- The fixed lower axle for both leaves of a robot's door.
- Datum: top of the steel deck on which it stands. The deck is 4 mm thick and has a reamed 9 mm hole. Under it, an M5 x 12 screw bears on a washer of 15 x 1.2 mm, which spans the hole.
- Two ball bearings, 15 mm bore and 5 mm wide, start 5.5 and 24.5 mm above the deck. A loose spacer lies between them and a loose sleeve above them; the stack ends 35.5 mm above the deck.
- A shelf rests on top of the stack, with a 5.5 mm hole on the axis.
- The axle's position sets the mesh of the door's gears.
- Load: about 270 N level at each bearing when a leaf is forced, and up to half of a 490 N payload from above.
- Indoors, no maintenance. One in each robot, 1,000 a year.

Gears and bearings both depend on this axle's position, so it stands on a spigot of 8.97 mm in the deck's reamed hole. It is turned from stainless steel 303. Both bearing seats are one 15 mm cylinder, made in one cut, so they share an axis. The bar is then held on that cylinder while the spigot is turned.

A collar of 18 mm lifts the lower bearing 5.5 mm off the deck and touches only its inner ring. The post ends 35 mm above the deck, 0.5 mm short of the stack. The shelf's screw therefore clamps rings, spacer and sleeve together, and the payload goes down through them to the collar.

Held at both ends, the post bends very little: 270 N about 8 mm from a support gives some 2.2 N m, or under 10 MPa. An M5 thread in each end takes the screws of deck and shelf.

The part in CadQuery (millimetres):

```python
"""Pivot post. It stands upright; z = 0 is the spigot's lower end, 3.5 mm under the top of the deck."""

import cadquery as cq

DOOR_DECK_Z, DOOR_DECK_T = 420, 4
SHELF_Z = 459.5
LOWER_ARM_Z = (429.5, 447.5)  # left, right
SPIGOT_D = 9
SPIGOT_L = 3.5
SPIGOT_PLAY = 0.03
PIVOT_D = 15
PIVOT_COLLAR_D = 18

DOOR_DECK_TOP = DOOR_DECK_Z + DOOR_DECK_T
SHELF_POST_L = SHELF_Z - DOOR_DECK_TOP
THREAD_D, PITCH = 5, 0.8
THREAD_L = 13.5  # depth of the threads in the ends of posts
EDGE_BREAK = 0.5

COLLAR_L = LOWER_ARM_Z[0] - DOOR_DECK_TOP
PIVOT_L = SHELF_POST_L - 0.5 - COLLAR_L  # short, so that the shelf clamps the bearings

result = (
    cq.Workplane("XY")
    .circle((SPIGOT_D - SPIGOT_PLAY) / 2)
    .extrude(SPIGOT_L)
    .faces(">Z")
    .workplane()
    .circle(PIVOT_COLLAR_D / 2)
    .extrude(COLLAR_L)
    .faces(">Z")
    .workplane()
    .circle(PIVOT_D / 2)
    .extrude(PIVOT_L)
    .faces("<Z or >Z")
    .edges()
    .chamfer(EDGE_BREAK)
)

# A blind thread in each end, and the tapping drill's hole under it
for end in ("<Z", ">Z"):
    result = result.faces(end).workplane().hole(THREAD_D, THREAD_L)
    result = result.faces(end).workplane().hole(THREAD_D - PITCH, THREAD_L + 3 * PITCH)
```
